Holds a spindle motor's rear bearing, lets it slide as the aluminium housing warms by 50 K, and closes the motor cavity. Distances are from the housing's rear face.

- Housing: 64 mm bore; four M5 threads, 30 mm apart across and 70 mm apart in height.
- Keep open: air ducts, beyond radius 35.5 mm and more than 21 mm to either side. Cover bosses start 36 mm above and below the axis.
- 6002 bearing, 32 mm outside, 4–13 mm inside the housing. Behind it a wave spring needs 2.5 mm. A 1.5 mm O-ring round its middle stops creep.
- A locknut turns within the seat: 21 mm across, 26 mm from 1.2 mm behind the face, 31 mm from 3.7 mm, 37 mm from 6.2 mm. It may come 1 mm nearer and must never touch.
- 116 N sideways on the bearing.
- Fine dust, splashes: IP54.
- 4,000 a year.

The bearing must slide without rattling, hot or cold. An aluminium bore would open 32 × (23 − 12)e-6 × 50 = 0.018 mm more than the steel ring. C45 grows with it.

The seat is forged, turned and drilled. Bore, 64.01 mm spigot and flange face are cut in one chucking, so the bearing sits square and central. The bore is then ground to 32.006 mm, within 0.004 mm.

Its floor lies 1.5 mm inside the housing, which leaves the spring its 2.5 mm. The O-ring groove is 34.4 mm across. That gives the 1.5 mm cord 1.2 mm of height, a squeeze of a fifth. The 39 mm hub is 14 mm long and supports the ring on both sides of the groove.

Toward the outside, bores of 21.6, 26.6 and 31.6 mm follow the locknut's steps, 0.3 mm clear all round and 1.2 mm along the axis.

The flange is a 69 mm disc, 1 mm inside the ducts' inner curve, with four ears that reach the screws between the ducts.

The part in FreeCAD (millimetres):

```python
"""Rear bearing seat."""

import math

import FreeCAD as App
import Part
from FreeCAD import Vector

CLEAR = {3: 3.4, 4: 4.5, 5: 5.5}  # clearance holes
BREAK = 0.5  # chamfer on turned edges
RELIEF_H = 0.3
REAR_BORE = 64
SEAT_SCREWS = [(x, y) for x in (-15, 15) for y in (-35, 35)]
R_OD, R_WIDTH = 32, 9  # 6002
REAR_AT, SPRING_ROOM, FLOAT = 4, 2.5, 0.006  # the rear bearing floats on its wave spring
CORD_GROOVE = (34.4, 2)
CORD_AT = REAR_AT + R_WIDTH / 2
FORGE_DRAFT = 3
SPIGOT_FIT = 0.01
MAZE_GAP = 0.3
REAR_D, REAR_T, EAR_R = 69, 5, 6
REAR_SPIGOT, HUB_D, HUB_L, REAR_RELIEF = 4, 39, 14, 1.5
REAR_NUT_D = 21
REAR_MAZE = [(REAR_NUT_D, 0), (26, 0), (26, -REAR_T / 2), (31, -REAR_T / 2), (31, -REAR_T)]  # stepped labyrinth under a slinger


def rod(d, start, end):
    """A cylinder along z between two heights."""
    return Part.makeCylinder(d / 2, end - start, Vector(0, 0, start))


def turned(outline):
    """Revolves an outline of (diameter, z) about z."""
    points = [Vector(d / 2, 0, z) for d, z in outline]
    half = Part.Face(Part.makePolygon(points + points[:1]))
    return half.revolve(Vector(0, 0, 0), Vector(0, 0, 1), 360)


def rear_flange(inset=0):
    """A disc with four ears, clear of the ducts and of the cover's bosses."""
    disc, ear, fillet = REAR_D / 2 - inset, EAR_R - inset, 3 + inset
    reach = math.hypot(*SEAT_SCREWS[0])

    # one ear along x: the fillet's centre, then the points of the ear's upper half
    side = ear + fillet
    along = math.sqrt((disc + fillet) ** 2 - side ** 2)
    foot = math.atan2(side, along)
    middle = 1.25 * math.pi + foot / 2
    half = [
        (reach, ear),
        (along, ear),
        (along + fillet * math.cos(middle), side + fillet * math.sin(middle)),
        (disc * math.cos(foot), disc * math.sin(foot)),
    ]
    outline = [(x, -y) for x, y in reversed(half)] + [(reach + ear, 0)] + half

    ears = []
    for angle in sorted(math.degrees(math.atan2(y, x)) for x, y in SEAT_SCREWS):
        turn = App.Rotation(Vector(0, 0, 1), angle)
        ears.append([turn.multVec(Vector(x, y, 0)) for x, y in outline])

    edges = []
    for i, p in enumerate(ears):
        following = ears[(i + 1) % len(ears)][0]
        rim = (p[8] + following).normalize() * disc
        edges += [
            Part.Arc(p[0], p[1], p[2]).toShape(),
            Part.LineSegment(p[2], p[3]).toShape(),
            Part.Arc(p[3], p[4], p[5]).toShape(),
            Part.LineSegment(p[5], p[6]).toShape(),
            Part.Arc(p[6], p[7], p[8]).toShape(),
            Part.Arc(p[8], rim, following).toShape(),
        ]
    return Part.Wire(edges)


spigot, bore, floor = REAR_BORE + SPIGOT_FIT, R_OD + FLOAT, REAR_AT - SPRING_ROOM

underside = rear_flange(REAR_T * math.tan(math.radians(FORGE_DRAFT))).translated(Vector(0, 0, -REAR_T))
seat = Part.makeLoft([rear_flange(), underside], True, True)
seat = seat.fuse(turned([
    (0, 0), (spigot, 0), (spigot, REAR_SPIGOT - BREAK), (spigot - 2 * BREAK, REAR_SPIGOT), (HUB_D, REAR_SPIGOT),
    (HUB_D, HUB_L - BREAK), (HUB_D - 2 * BREAK, HUB_L), (bore + 2, HUB_L), (bore, HUB_L - 1), (bore, floor), (0, floor),
])).removeSplitter()
seat = seat.cut(rod(R_OD + 2 * RELIEF_H, floor, floor + REAR_RELIEF))
seat = seat.cut(rod(CORD_GROOVE[0], CORD_AT - CORD_GROOVE[1] / 2, CORD_AT + CORD_GROOVE[1] / 2))
seat = seat.cut(turned([(0, floor), *[(d + 2 * MAZE_GAP, z) for d, z in ((REAR_NUT_D, floor), *REAR_MAZE)], (0, -REAR_T)]))
for x, y in SEAT_SCREWS:
    seat = seat.cut(Part.makeCylinder(CLEAR[5] / 2, REAR_T + 2, Vector(x, y, -REAR_T - 1)))

result = seat.removeSplitter()
Part.show(result)
```
